A 19 mm shaft in a robot's hand runs from a mitre gear at the wrist centre to the tool reducer, and needs a carrier for its two 15 × 28 × 7 mm bearings, which sit 47 to 54 mm and 169 to 176 mm from that centre. The carrier mounts from the tool side on a floor at 176 mm with an 80 mm bore 13 mm deep, and reaches back through a 74 mm cast room; the reducer's back stands at 184 mm. The floor has four M5 threads, 12 mm deep, on a 98 mm circle, each 60° from the hand's tilt axis. At peak the gear pushes sideways with 1,320 N, 29 mm from the centre; plan for 1,000 carriers a year.

Both bearings belong in one piece, so that the shaft can be built and shimmed on the bench and then slid in. That gives a 40 mm tube with a flange, turned from aluminium, which cuts fast and adds little weight at the arm's end.

An 80 mm pilot, 12 mm long, centres it. The 6 mm flange ends 2 mm short of the reducer, so its four M5 screws are countersunk. The 24 mm bore clears the shaft by 2.5 mm and leaves a shoulder behind each 28 mm bearing seat.

The front bearing takes about 1,560 N, 113 mm out from the pilot. That bends the tube at 32 MPa, which is easy, but moves its end about 0.10 mm at peak torque. Steel would give a third of that. I accept it for short peaks; the mitre gears' contact pattern under load must be tested.

CAD program (CadQuery, mm):

```python
"""Twist quill. z runs from the wrist centre toward the tool, and x along the hand's tilt axis."""

import math
import cadquery as cq

SLIP = 0.04
CLEAR = {3: 3.4, 4: 4.5, 5: 5.5, 6: 6.6, 8: 9, 10: 11, 12: 13.5, 16: 17.5, 20: 24}
SPLINE = {  # involute, by nominal diameter; relief: the neck in which the hob runs out; the teeth have a gear hob's full depth
    15: dict(module=0.5, teeth=28, relief=7), 17: dict(module=0.5, teeth=32, relief=7),
    40: dict(module=0.5, teeth=78, relief=11), 63: dict(module=1, teeth=61, relief=14)}
BEARING = {  # bore, outside, width, grams
    "6902": (15, 28, 7, 16), "6806": (30, 42, 7, 25), "6808": (40, 52, 7, 32), "6910": (50, 72, 12, 130),
    "6813": (65, 85, 10, 130), "6908": (40, 62, 12, 110), "6911": (55, 80, 13, 190), "6002": (15, 32, 9, 30),
    "6202": (15, 35, 11, 45), "6024": (120, 180, 28, 2100), "32012": (60, 95, 23, 590), "30214": (70, 125, 26.25, 1250)}


def above_and_below(*angles):
    return [*angles, *(-a for a in angles)]


SMALL_BEVEL = dict(teeth=22, front=26.5, back=38.5, end=40, dish=42)
SPINDLE = 15
NECK = SPLINE[SPINDLE]["relief"]  # a splined hub reaches over it to its shoulder
DRUM_FLOOR = 176
QUILL = dict(d=40, pilot=80, pilot_long=12, flange=114, thick=6, bore=24, circle=98, angles=above_and_below(60, 120), screw=5)
EDGE = 0.5  # chamfer on every outside corner


def circle_of(diameter, angles):
    return [(diameter / 2 * math.cos(math.radians(a)), diameter / 2 * math.sin(math.radians(a))) for a in angles]


QUILL_BEARINGS = (SMALL_BEVEL["end"] + NECK, DRUM_FLOOR - BEARING["6902"][2])

q, (_, seat, wide, _) = QUILL, BEARING["6902"]
start, end = QUILL_BEARINGS[0], DRUM_FLOOR + q["thick"]
heads = circle_of(q["circle"], q["angles"])

pilot = (
    cq.Workplane("XY", origin=(0, 0, DRUM_FLOOR - q["pilot_long"]))
    .circle((q["pilot"] - SLIP) / 2)
    .extrude(q["pilot_long"] + q["thick"])
    .faces("<Z").edges().chamfer(EDGE)
)
flange = (
    cq.Workplane("XY", origin=(0, 0, DRUM_FLOOR))
    .circle(q["flange"] / 2)
    .extrude(q["thick"])
    .faces("<Z or >Z").edges().chamfer(EDGE)
)
quill = (
    cq.Workplane("XY", origin=(0, 0, start))
    .circle(q["d"] / 2)
    .extrude(end - start)
    .faces("<Z").edges().chamfer(EDGE)
    .union(pilot)
    .union(flange)
)

# the bore, with a bearing seat at each end
quill = (
    quill
    .faces(">Z").workplane(origin=(0, 0, end))
    .cboreHole(q["bore"], seat, end - QUILL_BEARINGS[1])
    .faces("<Z").workplane(origin=(0, 0, start))
    .hole(seat, wide)
)
quill = quill.edges(cq.selectors.RadiusNthSelector(0)).chamfer(EDGE)
quill = quill.faces("<Z or >Z").edges(cq.selectors.RadiusNthSelector(0)).chamfer(EDGE)

# countersunk for ISO 10642
quill = (
    quill
    .faces(">Z").workplane(origin=(0, 0, end))
    .pushPoints(heads)
    .cskHole(CLEAR[q["screw"]], 2.24 * q["screw"], 90, depth=q["thick"] + 1)
)

result = quill
```
